Beside a robot's forearm runs a covered way for the leads to its wrist. This part is the middle of it, between two housings whose flat end faces are 195 mm apart. Each face is at least 50 mm square and has a round seat, 46 mm across and 3 mm deep, around a 24 mm lead hole; both seats lie on the part's axis. Around each seat are four M4 threads, 8 mm deep, on a 40 mm square parallel to the face's edges.

Seven leads of 2.5 to 5 mm pass through, some with plugs on. Both housings are tied to the arm, so the part carries only itself, a box of under 1 kg and knocks from door frames. The arm's nearest face is 44 mm from the axis. It must keep out rain and hose jets, with 50 made yearly.

With almost no load, the way for the leads sets the size. A 42 mm bore is well over the 24 mm holes at the ends, so plugs pass without catching. A 3 mm wall makes it 48 mm outside, stout enough for knocks.

Each end has a 50 mm square flange, 5 mm thick, with four M4 clearance holes on a 40 mm square. The corners leave room for the screws outside the tube, while the flats keep it 19 mm clear of the arm. A 45.95 mm spigot, 2.5 mm long, centres each end in its seat and stops short of the bottom, so the flange faces meet and can be sealed.

I turn it from thick 6061 tube with round flanges, then mill those square and anodise. That needs no weld, so nothing pulls the two ends out of line.

The part in CadQuery (millimetres):

```python
"""Pod tube."""

import cadquery as cq

CLEAR = {3: 3.4, 4: 4.5, 5: 5.5, 6: 6.6, 8: 9, 10: 11}  # ISO 273
SLIP = 0.05  # comes off pilots and plain journals
LEAD_IN = 0.5
POD_TUBE_L = 195
POD_PITCH = 40

length = POD_TUBE_L
d = 48
bore = 42
flange = 50
ends = (5, 5)
pitch = POD_PITCH
pilot = 46
m = 4

over = round(flange * 4 / 3)
pilot_r = (pilot - SLIP) / 2
near, far = (
    [
        (d / 2, t),
        (over / 2, t),
        (over / 2, 0),
        (pilot_r, 0),
        (pilot_r, -2.5 + LEAD_IN),
        (pilot_r - LEAD_IN, -2.5),
        (bore / 2, -2.5),
    ]
    for t in ends
)

body = (
    cq.Workplane("XZ")
    .polyline(near + [(r, length - z) for r, z in reversed(far)])
    .close()
    .revolve(360, (0, 0), (0, 1))
)

# square flanges with turned corners
envelope = cq.Workplane("XY").box(flange, flange, 2 * length).translate((0, 0, length / 2))

screw_holes = (
    cq.Workplane("XY")
    .rarray(pitch, pitch, 2, 2)
    .circle(CLEAR[m] / 2)
    .extrude(length)
)

result = body.intersect(envelope).cut(screw_holes)
```
